The outer half of a robot's shoulder drum hides the arm's clamp and plug. It moves with the arm and must come off outward for service, with the arm in place.

Datum: the centre of the inner lid's inboard face; z outward, y up. The lid is an oval plate, 166 × 250 mm and 3 mm thick, with three posts that end at z = 89 mm. They stand at (±56, −20) and (0, 95) and take 3.5 mm screws from outside. The arm's 50 mm pipe has its centre line through y = −69, z = 38, and runs down and outward at 21° to the lid. The clamp reaches z = 83 at y = −105. A tongue on the lid closes whatever is left open on the pipe's inboard side.

A visitor may push here with an open hand, 100 N. Indoors, eight a year.

To come off outward past a fixed pipe, the cover needs an open slot on its inboard side. It is a deep oval cup, 164 × 248 mm, so the lid's rim stands 1 mm proud all round and hides the joint. The slot is 51.5 mm wide, which leaves 0.75 mm on each side of the pipe.

Sintered PA12 suits the shape at eight a year, since the slanting slot and the inner bosses need no tool. The walls are 2 mm, and the outer edge is rounded to 12 mm. The face lies at 96 mm, clear of the clamp.

Three 13 mm bosses land on the lid's posts. Their screw seats are 3 mm thick and sunk 4 mm below the face, so the heads don't catch sleeves. Under an even push the two lower posts take 41 N each at most. How far the thin face gives between them is to be tested.

The part in CadQuery (millimetres):

```python
"""Shoulder cover, built in the arm's frame: the origin lies on the shoulder's axis in the robot's middle, x outward, z up.
DRUM_PLACE is the brief's datum, at (329.4, 0, 65.8) and leaning 4 degrees; its own z points outward and its y up."""

import math

import cadquery as cq

CLEAR = {2: 2.3, 2.2: 2.5, 2.9: 3.3, 3: 3.4, 3.5: 4, 4: 4.5, 4.8: 5.3, 5: 5.5, 6: 6.6, 8: 9}  # clearance holes
ARM_X = 372
ARM_SPLAY = 25
DRUM = (96, 82, 124)
DRUM_X = 334
DRUM_RISE = 66
DRUM_LEAN = 4
DRUM_EDGE = 12
DRUM_WALL = 2
DRUM_SCREWS, DRUM_PLATE_T = [(-56, -20), (56, -20), (0, 95)], 3
PIPE_D = 50
PIPE_WAY = 24

splay, lean = math.radians(ARM_SPLAY), math.radians(DRUM_LEAN)
SPAR = cq.Plane(
    origin=(ARM_X, 0, 0),
    xDir=(math.cos(splay), 0, math.sin(splay)),
    normal=(-math.sin(splay), 0, math.cos(splay)),
)
DRUM_PLACE = cq.Plane(
    origin=(DRUM_X - DRUM_RISE * math.sin(lean), 0, DRUM_RISE * math.cos(lean)),
    xDir=(0, 1, 0),
    normal=(math.cos(lean), 0, math.sin(lean)),
)


def drum_body(inset):
    body = (
        cq.Workplane("XY")
        .workplane(offset=DRUM_PLATE_T)
        .ellipse(DRUM[1] - inset, DRUM[2] - inset)
        .extrude(DRUM[0] - inset - DRUM_PLATE_T)
        .faces(">Z")
        .edges()
        .fillet(DRUM_EDGE - inset)
    )
    return cq.Workplane(obj=body.val().moved(cq.Location(DRUM_PLACE)))


def drum_rods(d, low, high):
    """A round boss at each drum screw, from low to high along its z."""
    return (
        cq.Workplane(DRUM_PLACE)
        .workplane(offset=DRUM[0] - 4 + low)
        .pushPoints(DRUM_SCREWS)
        .circle(d / 2)
        .extrude(high - low)
    )


def pipe_way(body, width, reach=-120):
    """From the pipe inward, so that the cover slides on over it."""
    start = cq.Workplane(SPAR).workplane(offset=-120)
    pipe = start.circle(width / 2).extrude(120 - PIPE_WAY)
    slot = start.center(reach / 2, 0).rect(-reach, width).extrude(120 - PIPE_WAY)
    return body.cut(pipe).cut(slot)


piece = (
    drum_body(0)
    .cut(drum_body(DRUM_WALL))
    .union(drum_rods(13, -3, 3))
    .cut(drum_rods(CLEAR[3.5], -4, 0))
    .cut(drum_rods(8, 0, 5))
)

result = pipe_way(piece, PIPE_D + 1.5)
```
